This is the left half of the outside of a small boat's rigid wing, 620 mm high. It must be smooth, keep water out and stand years of sun.

Heights are from the root, x forwards from the turning axis. Three ribs, symmetrical about the wing's middle plane, hold it:

- 0 mm: x = -195 to 248, 52.4 mm thick
- 385 mm: x = -216 to 245, 46.4 mm thick
- 620 mm: x = -163 to 158, 30.4 mm thick

Their ends are round, radius 6.2 mm in front and 3.2 mm behind. Foam fills most of the space between. A right-hand half meets yours on the middle plane. An M8 bolt crosses at 13 mm height, x = 2.5.

Storm pressure is 3.2 kPa from either side. Keep it light. 100 a year.

A large, thin, shallow shell in modest numbers calls for thermoforming: one simple tool, and a depth of only 28 mm. I choose ASA, which keeps its strength and colour in sun.

The wall is 1.7 mm, about 0.5 kg over 0.27 m². That is too thin to stand 3.2 kPa by itself across such a width, so the ribs and foam behind it carry the pressure.

Up to 385 mm the outline bulges gently, from 447 mm of chord at the root to 467 mm at 180 mm height. Above that it runs straight to the tip. Nose and tail are rounded to 8 and 5 mm outside, and the sides are single arcs. Nothing curls past the middle plane, so the shell lifts off its tool.

The edge is trimmed to leave a 0.17 mm glue line between the halves. That seam is only as wide as the wall, so the bonds to ribs and foam must share its load. A 9 mm hole clears the bolt.

The part in CadQuery (millimetres):

```python
"""Port wing skin."""

import math
import cadquery as cq

CLEAR = {3: 3.4, 4: 4.5, 5: 5.5, 6: 6.6, 8: 9, 10: 10.2}
SKIN_T = 1.7
NOSE_R = 8
TAIL_R = 5
WING = [(0, -197, 250, 56), (180, -210, 257, 55), (385, -218, 247, 50), (620, -165, 160, 34)]  # z, trailing edge, leading edge, thickness
KNUCKLE, SPAN, SEAM = WING[2][0], WING[3][0], 0.17  # the seam's glue line
HUB_W = 62
CROSS_BOLT_Z = 13
CROSS_BOLT_X = 2.5  # off the axis, so that the wing bolts on one way round only


def wing_row(z):
    """Trailing edge, leading edge and thickness: curved up to the knuckle, straight from there to the tip."""
    rows = WING[:3] if z <= KNUCKLE else WING[2:]
    weights = [math.prod((z - other[0]) / (row[0] - other[0]) for other in rows if other is not row) for row in rows]
    return [sum(w * row[k] for w, row in zip(weights, rows)) for k in (1, 2, 3)]


def wing_side(z, inset):
    """Points of three arcs from the trailing to the leading edge on the port side, by inset inside the skin."""
    aft, fore, full = wing_row(z)
    half, tail, nose = full / 2, aft + TAIL_R, fore - NOSE_R
    low, high = 200, 1e5
    for _ in range(50):  # the radius of the arc that touches tail and nose
        radius = (low + high) / 2
        reach = [math.sqrt((radius - r) ** 2 - (radius - half) ** 2) for r in (TAIL_R, NOSE_R)]
        low, high = (radius, high) if sum(reach) < nose - tail else (low, radius)
    centre = cq.Vector(tail + reach[0], half - radius)
    a, b = (centre + (cq.Vector(x, 0) - centre).normalized() * (radius - inset) for x in (tail, nose))
    slant = math.sqrt(0.5)
    return [
        (aft + inset, 0),
        (tail - (TAIL_R - inset) * slant, (TAIL_R - inset) * slant),
        (a.x, a.y),
        (centre.x, half - inset),
        (b.x, b.y),
        (nose + (NOSE_R - inset) * slant, (NOSE_R - inset) * slant),
        (fore - inset, 0),
    ]


def skin_section(z):
    outer, inner = wing_side(z, 0), wing_side(z, SKIN_T)[::-1]
    return (
        cq.Workplane("XY", origin=(0, 0, z))
        .moveTo(*outer[0])
        .threePointArc(outer[1], outer[2])
        .threePointArc(outer[3], outer[4])
        .threePointArc(outer[5], outer[6])
        .lineTo(*inner[0])
        .threePointArc(inner[1], inner[2])
        .threePointArc(inner[3], inner[4])
        .threePointArc(inner[5], inner[6])
        .close()
        .val()
    )


def make_port_skin():
    root = cq.Solid.makeLoft([skin_section(z) for z in (0, KNUCKLE / 2, KNUCKLE)])
    tip = cq.Solid.makeLoft([skin_section(z) for z in (KNUCKLE, SPAN)])
    seam = cq.Workplane("XY").box(600, SEAM, 3 * SPAN)
    cross_bolt = (
        cq.Workplane("XZ")
        .center(CROSS_BOLT_X, CROSS_BOLT_Z)
        .circle(CLEAR[8] / 2)
        .extrude(HUB_W / 2, both=True)
    )
    return cq.Workplane(obj=root).union(cq.Workplane(obj=tip)).cut(seam).cut(cross_bolt)


result = make_port_skin()
```
